- Job: hold the two bearings of a driven wheel's axle in a carrier's side plate, as a unit that is built on the bench and fitted from inside.
- Datum: the plate's inner face on the axle's line, outward positive; mm.
- Side plate: 10 thick, bore 54, four M6 threads on a 72 circle.
- Bearings: 20 x 42 x 12, at -52 to -40 and 0 to 12. The axle's shoulder lies between them.
- Outward from 12, a 26 spacer turns with the axle; a 99 pulley flange turns from 18.5.
- Inward, an electronic unit stands beyond -67.
- Loads: 540 N up and 220 N lengthwise at 82; 220 N either way along the axle, acting at radius 101.6; 460 N lengthwise from the belt at 28.5.
- Yearly: 400.

The outer bearing takes most: (540 x 128 + 220 x 101.6) / 52 = 1.8 kN upright and (220 x 128 + 460 x 74.5) / 52 = 1.2 kN lengthwise, together 2.1 kN. Ten of its 12 mm lie inside the side plate's bore, so this force goes straight into the plate through a spigot with a 6 mm wall.

The whole part is turned from 6061. Both bearing seats are one straight bore of 42.02 mm, cut from the inner end, so they can't be out of line. A lip with a 36 mm hole stops the outer bearing, and a circlip in a 44.5 mm groove stops the inner one. Between them the side push is held both ways.

The spigot is 53.95 mm, an easy fit in the plate. An 88 x 10 mm flange seats on the plate's inner face, with four 6.6 mm holes. The lip ends at 15, 3.5 mm short of the pulley, and clears the turning spacer by 5 mm all round.

The part in FreeCAD (millimetres):

```python
"""Axle housing. The flange seats on z = 0. The bearings lie between the lip and a circlip."""

import math
import FreeCAD as App
import Part
from FreeCAD import Vector

HALF_WIDTH = 250
SIDE_T = 10
INNER = HALF_WIDTH - SIDE_T
AXLE_BEARING = (20, 42, 12)
AXLE_BEARING_Y = (188, 240)
HOUSING_D, HOUSING_SPIGOT, HOUSING_FLANGE, HOUSING_PCD = 56, 54, (88, 10), 72
HOUSING_Y, HOUSING_LIP = (181, 255), 36
CLIP_GROOVE = 44.5
CLIP_T = 1.75
CLEAR = {3: 3.4, 4: 4.5, 5: 5.5, 6: 6.6, 8: 9}
LEAD_IN = 0.5
SLIP = 0.02
SPIGOT_PLAY = 0.05


def circle(radius, count, first=0):
    return [(radius * math.cos(a), radius * math.sin(a)) for a in (math.radians(first + 360 * k / count) for k in range(count))]


def bored(shape, places, diameter, depth):
    return shape.cut([Part.makeCylinder(diameter / 2, depth, Vector(x, y, -depth)) for x, y in places])


def lathe_section(points, broken=(), edge=LEAD_IN):
    """Half the section of a round piece from (diameter, z) corners; the corners numbered in broken are chamfered."""
    corners = [Vector(d / 2, 0, z) for d, z in points]
    outline = []
    for k, corner in enumerate(corners):
        if k in broken:
            for neighbour in (corners[k - 1], corners[(k + 1) % len(corners)]):
                direction = (neighbour - corner).normalize()
                outline.append(corner + direction * edge)
        else:
            outline.append(corner)
    return Part.Face(Part.makePolygon(outline + outline[:1]))


low, high, clip, lip = (y - INNER for y in (*HOUSING_Y, AXLE_BEARING_Y[0], AXLE_BEARING_Y[1] + AXLE_BEARING[2]))
(flange, thickness), bore, spigot, slot = HOUSING_FLANGE, AXLE_BEARING[1] + SLIP, HOUSING_SPIGOT - SPIGOT_PLAY, CLIP_T + 0.1
outline = [(bore, low), (HOUSING_D, low), (HOUSING_D, -thickness), (flange, -thickness), (flange, 0), (spigot, 0), (spigot, high), (HOUSING_LIP, high), (HOUSING_LIP, lip),
           (bore, lip), (bore, clip), (CLIP_GROOVE, clip), (CLIP_GROOVE, clip - slot), (bore, clip - slot)]
housing = lathe_section(outline, (0, 1, 3, 4, 6)).revolve(Vector(0, 0, 0), Vector(0, 0, 1), 360)
housing = bored(housing, circle(HOUSING_PCD / 2, 4, 45), CLEAR[6], thickness)

result = housing
Part.show(result)
```
